Four of these, evenly spaced, hold a glass chimney on a lamp burner. The owner pushes the chimney down between them and pulls it off again, often daily.

Take the burner axis and the top of the burner's plate as datum. The chimney's foot is 76.2 mm across, give or take a millimetre, and stands 3.0 mm below the datum; its wall goes up from there. The plate is 0.6 mm thick, with a rim of radius 38.5 mm that reaches down to 6.0 mm below. For each holder there are two 2.2 mm holes in the plate at radius 21.7, 6 mm apart across the radius. Underneath, the burner's body takes up everything inside radius 18.4.

Grip should be a few newtons each, so that the chimney stays on when carried but the glass isn't strained as it warms. It must look like brass. 200,000 a year.

Glass that varies by a millimetre needs a soft spring, and a soft spring needs length. So the strip starts under the plate, loops down round the rim and rises outside the glass. It is spring steel, 2.6 × 0.8 mm, since brass would lose its set sooner in the heat.

Free, the inner faces stand 71.7 mm across, 17 mm above the plate. The chimney pushes each out by 2.25 mm, for an estimated 3.6 N, still to be measured. The longest lever is 26 mm, down to the loop: 3.6 × 26 / 0.277 = 340 MPa, modest for this steel. The tip flares out at 45 degrees to lead the foot in.

The foot is 12 mm wide for two rivets side by side, which keep the prong from swinging. The tightest bends have an inside radius of 3.2 mm, four thicknesses, so hard strip does not crack. The pieces are stamped, formed, brass plated, and baked against hydrogen.

The model, in CadQuery:

```python
"""Prong. Drawn free: the four stand 72 across, and a chimney spreads them to 76.2.

The origin is in the middle of the foot, between its rivet holes: 21.7 out from the burner axis
and 1.0 below the top of the plate. X points outward and Z up.
"""

import math

import cadquery as cq

FIT = 0.2  # play of the rivets in their holes
PRONG_W, PRONG_T, PRONG_TIP = 2.6, 0.8, 1.3
PRONG_PATH = [(7, -50, 3.6), (6.9, 148, 3.6), (20.5, -53, 12)]  # straight, then bend angle and mean radius
FOOT_L, FOOT_W, FOOT_CORNER = 6, 12, 1  # the riveted end, with two rivets side by side
RIVET_D = 2
RIVET_Y = (-3, 3)
path = PRONG_PATH
tip = PRONG_TIP
width = PRONG_W
thickness = PRONG_T

# Stations on the centre line: x, z and heading at the start, middle and end of each bend
x, z, way = -FOOT_L / 2, 0, 0
stations = [(x, z, way)]
for straight, angle, radius in path:
    x += straight * math.cos(way)
    z += straight * math.sin(way)
    stations.append((x, z, way))
    turn = math.radians(angle)
    r = math.copysign(radius, angle)
    cx, cz = x - r * math.sin(way), z + r * math.cos(way)
    for heading in (way + turn / 2, way + turn):
        x, z = cx + r * math.sin(heading), cz - r * math.cos(heading)
        stations.append((x, z, heading))
    way += turn
stations.append((x + tip * math.cos(way), z + tip * math.sin(way), way))


def side(offset):
    """Points beside the centre line, to its left if offset is positive."""
    return [(x - offset * math.sin(a), z + offset * math.cos(a)) for x, z, a in stations]


left, right = side(thickness / 2), side(-thickness / 2)

# Out along one side of the strip and back along the other
outline = cq.Workplane("XZ").moveTo(*left[0])
for points in (left, right[::-1]):
    if points is not left:
        outline = outline.lineTo(*points[0])
    for i in range(1, len(points) - 1, 3):
        outline = outline.lineTo(*points[i]).threePointArc(points[i + 1], points[i + 2])
    outline = outline.lineTo(*points[-1])
strip = outline.close().extrude(width / 2, both=True)

foot = (
    cq.Workplane("XY")
    .box(FOOT_L, FOOT_W, thickness)
    .edges("|Z")
    .fillet(FOOT_CORNER)
    .faces(">Z")
    .workplane(origin=(0, 0, 0))
    .pushPoints([(0, y) for y in RIVET_Y])
    .hole(RIVET_D + FIT)
)

result = strip.union(foot)
```
